Between a vacuum robot's roller motor and its brush roller we need one intermediate wheel: driven by a pinion, and driving a toothed belt. 100,000 a year.

It turns on a fixed 3 mm steel pin, between a case boss (position 0) and a lid pad at 9.7 mm.
- Brass pinion: 12 teeth, module 0.6, 20°, profile shift +0.35, 8.7 mm across its tips, positions -0.1 to 4.3, centre distance 16.1 mm.
- Belt: round teeth, 2 mm pitch, 4 wide, positions 4.9 to 8.9. It runs to a 24-groove pulley on the roller.
- The case wall is 13.7 mm from the pin's axis. Round its pad, the lid's inner face lies at 10.3 mm.

The roller turns at 1,300 rpm and the motor at 6,825. Roller torque is 0.035 N·m rated and 0.12 at a jam, before the cut-off acts. Expect fine dust and warmth from the motor.

The 16.1 mm centres and the 12-tooth pinion call for 42 teeth, a step of 3.5. The total is 5.25, so the belt must give 1.5, and 24 grooves on the roller mean 16 here. I mould gear and pulley as one piece in acetal, which runs on steel and needs no separate bush.

The gear is 26 mm across its tips, 0.7 mm clear of the wall, and 3.95 mm wide. The pulley is 5.45 mm long, and the gear's face keeps the belt from walking inward. Outward only the lid stops it: after 1.4 mm the belt's edge rubs there, with 3.25 mm of its width still in the grooves. A ring-shaped hollow 1.95 mm deep leaves a 2 mm web and a rim about as thick, so the part cools evenly and the teeth stay round.

The bore is 3.15 mm over the full 9.4 mm. At rated load the belt pulls 4.6 N and the gear pushes 1.9 N, at most 0.23 MPa on the pin before belt preload. The surface speed is 0.31 m/s. At a jam the belt pulls 16 N, but only briefly. End play is 0.15 mm on each side.

The part in build123d (millimetres):

```python
"""Roller idler. Its axis is z: the case boss, position 0, is at z = -2.3, and positions count toward -z."""

import math
from build123d import *

DRAFT = 0.6
GEAR_PLAY = 0.15
SIDES = (1, -1)  # the two flanks of a tooth
DRIVE_DEPTH = 12.6
DRIVE_MODULE, DRIVE_TEETH, PULLEY_TEETH = 0.6, (12, 42), (16, 24)
BELT_PITCH = 2
IDLER_PIN = (3, 12)


def polar(radius, angle, centre=(0, 0)):
    return centre[0] + radius * math.cos(math.radians(angle)), centre[1] + radius * math.sin(math.radians(angle))


def disc(radius, *centres):
    with BuildSketch() as sketch:
        with Locations(*centres or [(0, 0)]):
            Circle(radius)
    return sketch.sketch


def poly(points, radius=0, corners=None):
    """A polygon; the corners named by their numbers, or all, are rounded."""
    area = sum(a[0] * b[1] - a[1] * b[0] for a, b in zip(points, points[1:] + points[:1]))
    with BuildSketch() as sketch:
        Polygon(*points[:: 1 if area > 0 else -1], align=None)
        if radius:
            chosen = [points[k] for k in corners] if corners else points
            fillet([v for v in sketch.vertices() if any(math.dist((v.X, v.Y), p) < 0.01 for p in chosen)], radius)
    return sketch.sketch


def spots(outline, places):
    """An outline repeated at several places."""
    with BuildSketch() as sketch:
        with Locations(*places):
            add(outline)
    return sketch.sketch


def prism(outline, z0, z1, angle=DRAFT):
    """The outline extruded from z0, where it has its size, and narrowing toward z1 by the draft."""
    way, solids = (0, 0, 1 if z1 > z0 else -1), []
    for face in outline.faces():
        with BuildPart() as block:
            extrude(face.moved(Location((0, 0, z0))), abs(z1 - z0), dir=way)
            if angle:
                draft([f for f in block.faces() if abs(f.normal_at().Z) < 0.5], Plane((0, 0, z0), z_dir=way), angle)
        solids.append(block.solid())
    return solids


def pad(outline, z0, z1, angle=DRAFT):
    add(prism(outline, z0, z1, angle))


def pocket(outline, z0, z1, angle=DRAFT):
    add(prism(outline, z0, z1, angle), mode=Mode.SUBTRACT)


def holes(points, diameter, z0, z1):
    pocket(disc(diameter / 2, *points), z0, z1, 0)


def gear(module, teeth, shift, root_r=0):
    """Involute spur teeth of 20 degrees, one of them on the x axis, thinned for backlash; root_r rounds their roots."""
    pitch, pressure = module * teeth / 2, math.radians(20)
    addendum, thinning = (0.9, 0.1) if shift > 0 else (1, 0.2)  # of a pinion, or of a wheel
    base, tip, root = pitch * math.cos(pressure), pitch + module * (addendum + shift), pitch - module * (1.25 - shift)
    involute = lambda angle: math.tan(angle) - angle
    half = lambda r: math.degrees((math.pi / 2 + 2 * shift * math.tan(pressure) - thinning) / teeth + involute(pressure) - involute(math.acos(min(base / r, 1))))
    start = base if base > root + 0.1 else root
    flank = (start, (start + tip) / 2, tip)
    with BuildSketch() as sketch:
        with BuildLine(mode=Mode.PRIVATE) as tooth:
            for way in SIDES:
                ThreePointArc(*[polar(r, way * half(r)) for r in flank])
                if start > root:
                    Line(polar(root, way * half(start)), polar(start, way * half(start)))
            ThreePointArc(polar(tip, -half(tip)), (tip, 0), polar(tip, half(tip)))
            ThreePointArc(polar(root, half(start)), polar(root, 180 / teeth), polar(root, 360 / teeth - half(start)))
        make_face([edge.moved(Location((0, 0, 0), 360 * k / teeth)) for k in range(teeth) for edge in tooth.edges()])
        if root_r:
            fillet([v for v in sketch.vertices() if math.hypot(v.X, v.Y) < root + 0.01], root_r)
    return sketch.sketch


def pulley(teeth):
    """A pulley for a round-tooth belt of 2 mm pitch, with a groove on the x axis."""
    outside = teeth * BELT_PITCH / math.tau - 0.27
    groove = poly([(outside + 0.1, -0.76), (outside - 0.5, -0.58), (outside - 0.82, -0.26), (outside - 0.82, 0.26), (outside - 0.5, 0.58), (outside + 0.1, 0.76)], 0.4, (1, 2, 3, 4))
    return disc(outside) - spots(groove, [Rot(0, 0, 360 * k / teeth) for k in range(teeth)])


with BuildPart() as idler:
    pad(gear(DRIVE_MODULE, DRIVE_TEETH[1], -0.35), -2.45, -6.4, 0)
    pad(pulley(PULLEY_TEETH[0]), -6.4, -DRIVE_DEPTH + 0.75, 0)
    pocket(disc(9.6) - disc(3.6), -2.45, -4.4)
    holes([(0, 0)], IDLER_PIN[0] + GEAR_PLAY, 0, -DRIVE_DEPTH)

result = idler.part
```
